- Backbone of a truck's control box, 660 mm wide, 310 high and 215 deep; a separate cover closes front and sides.
- Datum: lower back edge, at centre. Back positions are (across, up), roof positions (across, forward).
- Carried by M8 screws at (±300, 40) and (±300, 265).
- On the back inside: computer, M5 at (49, 100) and (251, 100); rail, M5 at (-268, 70) and (-32, 70); circuit board, M3 at (-260 and -160, 200 and 260).
- Cable entries: M20 at (-90, 148) and (0, 184); 12 mm at (100, 250).
- On the roof: 16 kg sensor tower, M6 at (±70, 95) and (±70, 190), with a 60 mm cable way at (0, 145). Its centre of mass is 225 mm forward; allow 3 g.
- Also there: 22 mm devices at (±210, 85) and (286, 47).
- Yearly: 200.

Weight on the roof has to reach the screws in the back. One sheet bent twice, into floor, back and roof, carries it round the corner without a weld.

At 3 g the tower bends the roof with 16 × 9.81 × 3 × 0.22 = 104 N m. Even if only 300 mm of its width works, 5 mm sheet sees 83 MPa, so S355 is ample. The same 5 mm gives the M5 screws a thread one diameter long, and the cable glands screw straight in. Thinner sheet would need inserts at the M5 holes.

The blank is laser-cut with all its holes, bent to 12.5 mm outside radii, then tapped. The holes for brackets and tower are plain clearance holes, and those for the roof devices are 22.3 mm.

Floor and roof are trimmed 2.3 mm inside the box's outline, including its slanted front corners. A 2 mm cover then slips over them with 0.3 mm to spare. The front stays open for wiring.

CAD program (FreeCAD, mm):

```python
"""Box frame. Floor, back and roof of the control box.

Drawn where it stands in the truck: x across, y backward from the nose, z up from the ground. The brief's datum is at (0, 645, 1460), and its forward is -y."""

import FreeCAD as App
import Part
from FreeCAD import Vector
from math import copysign, radians, sin, tan

CLEARANCE = {3: 3.4, 4: 4.5, 5: 5.5, 6: 6.6, 8: 9, 10: 11, 12: 13.5, 16: 17.5}
GROMMET_HOLE = 12
CABLE_GLAND = 20
PANEL_HOLE = 22.3
MAST_TOP = 1990
BAR_ZS = (1490, 1660)
BAR_H = 100
LIMIT_X = 100
DUCT_AT = (-90, 698)
BOX_HALF, BOX_FRONT, BOX_BACK, BOX_Z, BOX_T, BOX_COVER_T = 330, 430, 645, (1460, 1770), 5, 2
BOX_PATH = [(-BOX_HALF, BOX_BACK), (-BOX_HALF, 462, 40), (-165, BOX_FRONT, 20), (165, BOX_FRONT, 20), (BOX_HALF, 462, 40), (BOX_HALF, BOX_BACK)]
BOX_BOLTS = [(300, 1500), (300, 1725)]
HARNESS_IN_Z, FORK_LEAD_Z = 1608, 1644
BEACON_AT, ANTENNA_AT = (210, 560), (286, 598)
TOWER_SCREWS = [(x, y) for x in (70, -70) for y in (455, 550)]
TOWER_WAY = (0, 500)
TOWER_WAY_D = 60
EAR = 12
TOP = "top"
COMPUTER = ((150, 1560), (190, 140, 62), {"network": (-75, TOP), "screen": (-50, TOP), "antenna": (75, TOP), "supply": (-25, TOP)})
DIN_Z = 1530
DIN_SCREW_XS = (-268, -32)
BOARD_AT = (-210, 1690)
BOARD_HOLES = (100, 60)
UP = Vector(0, 0, 1)
SIDES = (1, -1)


def plan(z=0):
    """Sketch plane (x, y), facing up."""
    return App.Placement(Vector(0, 0, z), App.Rotation())


def side(x=0):
    """Sketch plane (y, z), facing right."""
    return App.Placement(Vector(x, 0, 0), App.Rotation(Vector(1, 1, 1), 120))


def front(y=0):
    """Sketch plane (x, z), facing the nose."""
    return App.Placement(Vector(0, y, 0), App.Rotation(Vector(1, 0, 0), 90))


def grid(across, along, at=(0, 0)):
    return [(at[0] + i * across / 2, at[1] + j * along / 2) for i in SIDES for j in SIDES]


def mirrored(corners):
    """The right half of an outline or pattern, followed by its left half."""
    return [*corners, *[(-c[0], *c[1:]) for c in reversed(corners) if c[0]]]


def outline(plane, corners):
    """A polygon; a third number rounds that corner."""
    bends = []
    for before, corner, after in zip([corners[-1], *corners], corners, [*corners[1:], corners[0]]):
        spot = Vector(corner[0], corner[1], 0)
        if len(corner) < 3 or not corner[2]:
            bends.append((spot, None, spot))
            continue
        radius = corner[2]
        back = (Vector(before[0], before[1], 0) - spot).normalize()
        on = (Vector(after[0], after[1], 0) - spot).normalize()
        half = back.getAngle(on) / 2
        reach = radius / tan(half)
        middle = spot + (back + on).normalize() * (radius / sin(half) - radius)
        bends.append((spot + back * reach, middle, spot + on * reach))
    edges = []
    for (start, middle, end), following in zip(bends, [*bends[1:], bends[0]]):
        if middle is not None:
            edges.append(Part.Arc(start, middle, end).toShape())
        edges.append(Part.LineSegment(end, following[0]).toShape())
    return Part.Face(Part.Wire(edges)).transformed(plane.toMatrix())


def span(size, middle=0):
    return middle - size / 2, middle + size / 2


def inset(path, by):
    """An open path moved to its left, with its corner radii changed to suit."""
    ways = [Vector(b[0] - a[0], b[1] - a[1], 0).normalize() for a, b in zip(path, path[1:])]
    moved = []
    for corner, before, after in zip(path, [ways[0], *ways], [*ways, ways[-1]]):
        spot = Vector(corner[0], corner[1], 0) + UP.cross(before + after) * (by / (1 + before.dot(after)))
        moved.append((spot.x, spot.y, *[r - by * copysign(1, before.cross(after).z) for r in corner[2:]]))
    return moved


def strip(plane, path, thickness):
    """The section of a bent sheet, which lies to the left of the path."""
    return outline(plane, [*path, *inset(path, thickness)[::-1]])


def holes(plane, spots, diameter, depth):
    """Holes from a plane into the piece behind it."""
    return [Part.makeCylinder(diameter / 2, depth, Vector(u, v, -depth)).transformed(plane.toMatrix()) for u, v in spots]


def ears(*units):
    """The two fixing holes of each electrical unit."""
    return [(x, at[1]) for at, size, *_ in units for x in span(size[0] + EAR, at[0])]


BOX_WALL = front(BOX_BACK - BOX_T)
LIMIT_Z = BAR_ZS[1] + BAR_H / 2
GLAND_HOLES = [(DUCT_AT[0], HARNESS_IN_Z), (0, FORK_LEAD_Z)]
DIN_SCREWS = [(x, DIN_Z) for x in DIN_SCREW_XS]

roof = plan(BOX_Z[1])
sheet = strip(side(-BOX_HALF), [(BOX_FRONT, BOX_Z[0]), (BOX_BACK, BOX_Z[0], 2.5 * BOX_T), (BOX_BACK, BOX_Z[1], 2.5 * BOX_T), (BOX_FRONT, BOX_Z[1])], BOX_T)
frame = sheet.extrude(Vector(2 * BOX_HALF, 0, 0))
frame = frame.common(outline(plan(), inset(BOX_PATH, BOX_COVER_T + 0.3)).extrude(Vector(0, 0, MAST_TOP)))
frame = frame.cut([
    *holes(BOX_WALL, GLAND_HOLES, CABLE_GLAND, BOX_T),
    *holes(BOX_WALL, mirrored(BOX_BOLTS), CLEARANCE[8], BOX_T),
    *holes(BOX_WALL, [(LIMIT_X, LIMIT_Z)], GROMMET_HOLE, BOX_T),
    *holes(BOX_WALL, [*ears(COMPUTER), *DIN_SCREWS], 5, BOX_T),
    *holes(BOX_WALL, grid(*BOARD_HOLES, BOARD_AT), 3, BOX_T),
    *holes(roof, [*mirrored([BEACON_AT]), ANTENNA_AT], PANEL_HOLE, BOX_T),
    *holes(roof, TOWER_SCREWS, CLEARANCE[6], BOX_T),
    *holes(roof, [TOWER_WAY], TOWER_WAY_D, BOX_T),
])

result = frame.removeSplitter()
Part.show(result)
```
